To steer the drive wheel of a driverless stacker, a pinion with 18 teeth of module 2.5 turns a gear that also joins the traction motor to the gearbox below. From the slewing bearing's top face, the pinion's teeth span 3 to 30 mm, and its axis is 132.5 mm from the steering axis. The bearing's inner ring has a 90 mm bore and twelve holes for M8 on 112 mm, through which screws reach the gearbox; its fixed outer ring starts at 156 mm diameter, level with that face. The motor above has a 60 mm pilot, a 164 mm flange and four M8 screws on 146 mm, and its shaft passes through the middle. The steering torque is 200 N m, 400 at peak, within ±90°, with grease and dry air around it.

The centre distance fixes the tooth count: 2 x 132.5 / 2.5 − 18 = 88. At the peak the teeth carry 400 / 0.11 = 3.6 kN. On a face of 24 that bends them with about 140 MPa, which 42CrMo4 bears easily. The blank is turned from a billet, drilled, then hobbed and blackened.

- The gear is wider than the bearing's inner ring, so a hub of 134 x 4 lifts the teeth clear of the fixed outer ring.
- A pilot of 89.95, 4 deep, centres the gear in the bearing. The 60 bore centres the motor and passes its shaft, so all three share one axis.
- The twelve M8 heads sink in counterbores 9 deep, because the motor's flange lies flat over them.
- The motor's four M8 threads go straight into the gear.
- Each tooth is 0.15 thinner than nominal, for backlash.

The part in FreeCAD (millimetres):

```python
"""Steering ring."""

import math
import FreeCAD as App
import Part
from FreeCAD import Vector

SLEW_BORE = 90
SLEW_INNER_PCD = 112
MODULE = 2.5
RING_TEETH = 88
BACKLASH = 0.15
RING_H = 28
RING_HUB = 4
RING_HUB_D = 134
RING_SINK = 9
RING_SINK_D = 15
MOTOR_PILOT = 60
MOTOR_PCD = 146
CLEAR = {3: 3.4, 4: 4.5, 5: 5.5, 6: 6.6, 8: 9, 10: 11, 12: 13.5, 16: 17.5}
LEAD_IN = 0.5  # chamfer at the mouth of a fit
SIDES = (-1, 1)


def polar(r, degrees):
    return Vector(r * math.cos(math.radians(degrees)), r * math.sin(math.radians(degrees)), 0)


def circle_of(pcd, count, start=0):
    return [polar(pcd / 2, start + k * 360 / count) for k in range(count)]


def rounds(d, spots, low, high):
    return [Part.makeCylinder(d / 2, high - low, spot + Vector(0, 0, low)) for spot in spots]


def disc(d, low, high):
    return Part.makeCylinder(d / 2, high - low, Vector(0, 0, low))


def pilot(d, length):
    """A spigot under z = 0, with its lead-in."""
    tip = Part.makeCone(d / 2 - LEAD_IN, d / 2, LEAD_IN, Vector(0, 0, -length))
    return disc(d, LEAD_IN - length, 0).fuse(tip)


def gear_face(teeth):
    """Involute spur gear of 20 degrees, with a tooth on +x."""
    pitch = MODULE * teeth / 2
    base, root, tip = pitch * math.cos(math.radians(20)), pitch - 1.25 * MODULE, pitch + MODULE

    def involute(r):
        a = math.acos(min(base / r, 1))
        return math.degrees(math.tan(a) - a)

    def half(r):
        return 90 / teeth - math.degrees(BACKLASH / 2 / pitch) + involute(pitch) - involute(r)

    start, edges = max(base, root), []
    radii = [start + (tip - start) * f for f in (0, 0.08, 0.25, 0.5, 0.75, 1)]
    for k in range(teeth):
        at, step = k * 360 / teeth, 360 / teeth
        flanks = []
        for s in SIDES:
            flank = []
            if root < base:
                flank.append(Part.makeLine(polar(root, at + s * half(base)), polar(base, at + s * half(base))))
            curve = Part.BSplineCurve()
            curve.interpolate([polar(r, at + s * half(r)) for r in radii])
            flank.append(curve.toShape())
            flanks.append(flank)
        rising, falling = flanks
        edges.extend(rising)
        edges.append(Part.Arc(polar(tip, at - half(tip)), polar(tip, at), polar(tip, at + half(tip))).toShape())
        edges.extend(reversed(falling))
        edges.append(Part.Arc(polar(root, at + half(start)), polar(root, at + step / 2), polar(root, at + step - half(start))).toShape())
    return Part.Face(Part.Wire(edges))


gear = gear_face(RING_TEETH).extrude(Vector(0, 0, RING_H - RING_HUB))
gear.translate(Vector(0, 0, RING_HUB))
gear = gear.fuse(disc(RING_HUB_D, 0, RING_HUB))
gear = gear.fuse(pilot(SLEW_BORE - 0.05, RING_HUB))  # in the bearing's inner ring
gear = gear.removeSplitter()

gear = gear.cut(disc(MOTOR_PILOT, -RING_HUB, RING_H))
gear = gear.cut(Part.makeCone(MOTOR_PILOT / 2, MOTOR_PILOT / 2 + LEAD_IN, LEAD_IN, Vector(0, 0, RING_H - LEAD_IN)))
gear = gear.cut(rounds(CLEAR[8], circle_of(SLEW_INNER_PCD, 12), 0, RING_H))
gear = gear.cut(rounds(RING_SINK_D, circle_of(SLEW_INNER_PCD, 12), RING_H - RING_SINK, RING_H))
gear = gear.cut(rounds(8, circle_of(MOTOR_PCD, 4, 45), 0, RING_H))

result = gear
Part.show(result)
```
